- Lets a thin line of sunlight into a sensor, so that a turning satellite gets one pulse as each sensor faces the sun.
- It lies on the outer face of an upright post, 10 mm wide. Datum: the middle of the sensor on that face, y upright.
- Behind it the post has a slot 6 mm wide, 132 mm long and 20 mm deep.
- The light cell, 8 × 120 mm, lies 24 mm behind the post's face.
- The post has M2 threads at y = ±84 mm. M3 screws pass through at y = ±75 mm to hold the sensor's housing behind.
- Full sun and vacuum; stray reflections must be kept low.
- 27 are needed each year.

Only the slit has to be accurate, so a flat strip cut by laser will do. It is 0.8 mm 5052-H32, painted black against reflections.

At 9 mm wide it stays within the 10 mm post, and its 178 mm length takes in both pairs of screws. The slit is 1.2 mm wide and 124 mm long, 2 mm longer than the cell at each end.

The post's slot limits the view to about 10° either side: 3.6 mm across in 20 mm of depth. The strip itself would cut the light off only at 56°, so its thickness doesn't narrow the pulse. Holes of 2.4 and 3.4 mm clear the M2 and M3 screws. The narrowest metal, beside an M3 hole, is 2.8 mm.

CAD program (build123d, mm):

```python
"""Sun mask."""

from functools import cache
from build123d import *

CLEAR = {2: 2.4, 3: 3.4, 4: 4.5, 5: 5.5, 6: 6.6}
SUN_SCREWS = 150
SUN_MASK, MASK_SCREWS, SUN_SLIT = (9, 178, 0.8), 168, (1.2, 124)


@cache
def make_sun_mask():
    with BuildPart() as mask:
        with BuildSketch():
            RectangleRounded(*SUN_MASK[:2], 1)
            SlotOverall(SUN_SLIT[1], SUN_SLIT[0], rotation=90, mode=Mode.SUBTRACT)
            with GridLocations(1, SUN_SCREWS, 1, 2):
                Circle(CLEAR[3] / 2, mode=Mode.SUBTRACT)
            with GridLocations(1, MASK_SCREWS, 1, 2):
                Circle(CLEAR[2] / 2, mode=Mode.SUBTRACT)
        extrude(amount=SUN_MASK[2])
    return mask.part


result = make_sun_mask()
```
